Please design the piece that joins a prosthetic foot to the shin's standard coupling. Datum: the centre of the coupling's dome, z up, toes forward.

Above, a receiver sits on a dome of 22 mm radius and grips an upturned pyramid: root at z 20, top at z 31.5, 16 mm across at the top, faces at 14 degrees. Four M8 screws press on it with about 9 kN each.

Below, the nylon keel's flat top lies at z 4. It has a central hole 15 mm wide and 13 mm deep, and two 6.1 mm holes, 11 mm deep, 15 mm ahead and behind. An M10 bolt comes up the centre, its tip at z 5.2. The foot's recess runs from 26.7 mm ahead to 25 mm behind and is 43.4 mm wide, with a half-round front.

Walking puts 1000 N on the foot 95 mm ahead, plus 40 Nm of twist. It gets sweaty. We need 400 a year.

The pyramid must not dent under 9 kN screws, so the piece is stainless 420, hardened. Dome, pyramid and plate would waste much bar if milled, so I investment cast them together and machine the fits.

The plate is 48 x 42 x 6 mm. The dome's foot is 40 mm wide, so little plate overhangs it to bend, and a 1.2 mm fillet joins them.

A 14.9 mm pilot, 12 mm long, centres the plate in the keel and stops 1 mm short of the hole's floor, so the bolt clamps the plate and not the pilot. The M10 thread starts at the pilot's end, which gives the bolt 13 mm of engagement.

Two 6 mm dowels take the twist: 40 Nm over 30 mm is 1.3 kN each. Their holes are 6.5 mm deep, more than the plate's thickness, but they run up into the dome.

CAD program (build123d, mm):

```python
"""Foot adapter."""

import math
from build123d import *

DOWN = (Align.CENTER, Align.CENTER, Align.MAX)
COARSE = {2.5: 0.45, 3: 0.5, 4: 0.7, 5: 0.8, 6: 1, 8: 1.25, 10: 1.5}  # pitches
BLEND = 0.6  # inside corners of castings
PRESS = 0.02
ANKLE_Z = 62  # the dome's centre, over the floor; the part itself is drawn with that centre at z = 0


def tan(angle):
    return math.tan(math.radians(angle))


def core(d, pitch=None):
    """The tap drill of a metric thread."""
    return round(d - (pitch or COARSE[d]) + 0.01, 1) if d > 3 else d - COARSE[d]


DOME_R = 22
PYRAMID_W, PYRAMID_ANGLE, PYRAMID_CORNER, ROOT_CORNER, ROOT_FILLET = 16, 14, 4.4, 1.5, 1.2
PYRAMID_ROOT, PYRAMID_TOP = 20, 31.5  # from the dome's centre
KEEL_TOP = 66  # over the floor
BOLT_D = 10
PILOT_D = 15
PILOT_H = 12
PILOT_FIT = PILOT_D - 0.1
DOWEL_D = 6
DOWELS_X = (-15, 15)
DOWEL_IN = 6
DOWEL_DEPTH = DOWEL_IN + 0.5
PLATE_Z, PLATE_T, PLATE_W, PLATE_FRONT, PLATE_BACK, PLATE_R = KEEL_TOP - ANKLE_Z, 6, 42, -26, 22, 3
ADAPTER_THREAD, ADAPTER_DRILLED = 16.5, 19
SIDE = Plane.XZ  # sketches of the side view; its normal points to -y


def turned(profile):
    """Half the section of a turned profile, closed along the axis."""
    points = [(d / 2, z, *arc) for d, z, *arc in profile]
    points = [(0, points[0][1])] * bool(points[0][0]) + points + [(0, points[-1][1])] * bool(points[-1][0])
    with BuildSketch(SIDE) as sketch:
        with BuildLine():
            for a, b in zip(points, points[1:] + points[:1]):
                RadiusArc(a[:2], b[:2], b[2]) if len(b) > 2 else Line(a[:2], b[:2])
        make_face()
    return sketch.sketch


def blind(d, depth, drilled=None, z=0.0, way=-1, point=140):
    """The profile of a blind hole that begins at z; a tapped one is drilled deeper than its thread."""
    steps = [(d, 0), (d, depth)] + ([(core(d), depth), (core(d), drilled)] if drilled else [])
    steps.append((0, steps[-1][1] + steps[-1][0] / 2 / tan(point / 2)))
    return [(across, z + way * deep) for across, deep in steps]


def drilled_at(plane, profile):
    return plane * Solid.revolve(turned(profile).face(), 360, Axis.Z)


def pyramid(rim_d, rim_z):
    """Dome and pyramid about the dome's centre, standing on a round rim."""
    root = PYRAMID_W - 2 * (PYRAMID_TOP - PYRAMID_ROOT) * tan(PYRAMID_ANGLE)
    edge, crown = (math.sqrt(DOME_R**2 - d**2 / 4) for d in (rim_d, root / 2))
    with BuildPart() as part:
        for z, width, corner in ((PYRAMID_ROOT, root, ROOT_CORNER), (PYRAMID_TOP, PYRAMID_W, PYRAMID_CORNER)):
            with BuildSketch(Plane.XY.offset(z)):
                RectangleRounded(width, width, corner)
        loft(ruled=True)
        revolve(turned([(rim_d, rim_z), (rim_d, edge), (root / 2, crown, -DOME_R)]), Axis.Z)
        fillet(part.edges().filter_by_position(Axis.Z, PYRAMID_ROOT, DOME_R), ROOT_FILLET)
    return part.part


def plate_outline(gap=0.0, back=PLATE_BACK):
    half = PLATE_W / 2 + gap
    with BuildSketch() as sketch:
        with BuildLine():
            Polyline((PLATE_FRONT + PLATE_W / 2, -half), (back, -half), (back, half), (PLATE_FRONT + PLATE_W / 2, half))
            ThreePointArc((PLATE_FRONT + PLATE_W / 2, half), (PLATE_FRONT - gap, 0), (PLATE_FRONT + PLATE_W / 2, -half))
        make_face()
        fillet(sketch.vertices().group_by(Axis.X)[-1], PLATE_R)
    return sketch.sketch


def foot_adapter_casting(stock=0.0):
    with BuildPart() as adapter:
        extrude(Pos(0, 0, PLATE_Z - stock) * plate_outline(), PLATE_T + stock, dir=(0, 0, 1))
        add(pyramid(2 * math.sqrt(DOME_R**2 - (PLATE_Z + PLATE_T - 1) ** 2), PLATE_Z + 1))
        fillet(adapter.faces().filter_by(Plane.XY).sort_by_distance((0, PLATE_W, PLATE_Z + PLATE_T + 1))[0].inner_wires()[0].edges(), 2 * BLEND)
        with Locations((0, 0, PLATE_Z)):
            Cylinder(PILOT_FIT / 2 + stock, PILOT_H + stock, align=DOWN)
    return adapter.part


with BuildPart() as adapter:
    add(foot_adapter_casting())
    revolve(turned(blind(BOLT_D, ADAPTER_THREAD, ADAPTER_DRILLED, PLATE_Z - PILOT_H, 1)), Axis.Z, mode=Mode.SUBTRACT)
    for x in DOWELS_X:
        add(drilled_at(Pos(x, 0, 0), blind(DOWEL_D - PRESS, DOWEL_DEPTH, z=PLATE_Z, way=1)), mode=Mode.SUBTRACT)

result = adapter.part
```
